Two roof-level beams of a free-standing crane frame are held apart by cross ties. Each tie comes in two halves, and every half needs an end plate at both ends; that makes 240 plates a year. The half itself is a mild steel square tube, 100 mm across with a 4 mm wall, centred on the plate.

At its outer end the plate meets a beam web 6 mm thick. From the tube's axis, the web has four 13.5 mm holes for M12 at 75 mm to each side and 35 mm up and down. The beam's flanges leave 200 mm of height there. At mid-span two plates meet face to face on the same hole pattern.

A carriage running into its stops sends up to 3 kN along a tie, as push or pull. The beams' webs stand 6.8 m apart, and the tie, about 88 kg with its plates, carries its own weight between them. The hall is dry. The frame is painted, and the tube must not be sealed while it is welded.

The plate turns a tube end into a bolted joint, so it has to be weldable and flat. S235, laser-cut 10 mm thick and painted after welding, does that.

The outline is 200 x 130 mm. It leaves 25 and 30 mm from the hole centres to the edges, and fits between the flanges with 35 mm above and below. The M12 holes lie 25 mm outside the tube's sides, which leaves about 15 mm between a bolt head's corner and the tube for the weld and a socket.

At 3 kN each side's two bolts pull 1500 N at 25 mm from the tube. Over a section 130 wide and 10 thick that is 37.5 N m / 2170 mm³ = 17 MPa. The tie's own weight loads the joint at mid-span more: with the ends taken as hinged, 863 N x 6.8 m / 8 = 734 N m. The two lower bolts lie 85 mm below the tube's upper wall, and the 3 kN pull acts 50 mm below it, so these bolts take (734 + 150) N m / 0.085 m = 10.4 kN, or 5.2 kN each. At 25 mm from the tube, over half the plate's width, that is 130 N m / 1083 mm³ = 120 MPa. S235 yields at 235 MPa, so the plate holds.

A fifth 13.5 mm hole in the middle vents the tube during welding. The pattern is symmetrical, so one plate serves both ends, with either face outward. The tube is square, though, so a plate can be welded on a quarter turn out, and its holes then miss their mates. The long sides of a half's two plates must be set parallel before they are welded.

The model, in FreeCAD:

```python
"""Tie plate."""

import FreeCAD as App
import Part
from FreeCAD import Vector

CLEAR = {4: 4.5, 5: 5.5, 6: 6.6, 8: 9, 10: 11, 12: 13.5, 20: 22}
TIE_PLATE_T = 10
TIE_BOLTS = [(x, y) for x in (-75, 75) for y in (-35, 35)]
TIE_PLATE = (200, 130)


def holes(d, points):
    return [Part.makeCylinder(d / 2, TIE_PLATE_T + 2, Vector(x, y, -1)) for x, y in points]


length, width = TIE_PLATE
plate = Part.makeBox(length, width, TIE_PLATE_T, Vector(-length / 2, -width / 2, 0))
corners = [e for e in plate.Edges if abs(e.Length - TIE_PLATE_T) < 1e-6]
plate = plate.makeFillet(8, corners)
plate = plate.cut(holes(CLEAR[12], TIE_BOLTS + [(0, 0)]))

result = plate
Part.show(result)
```
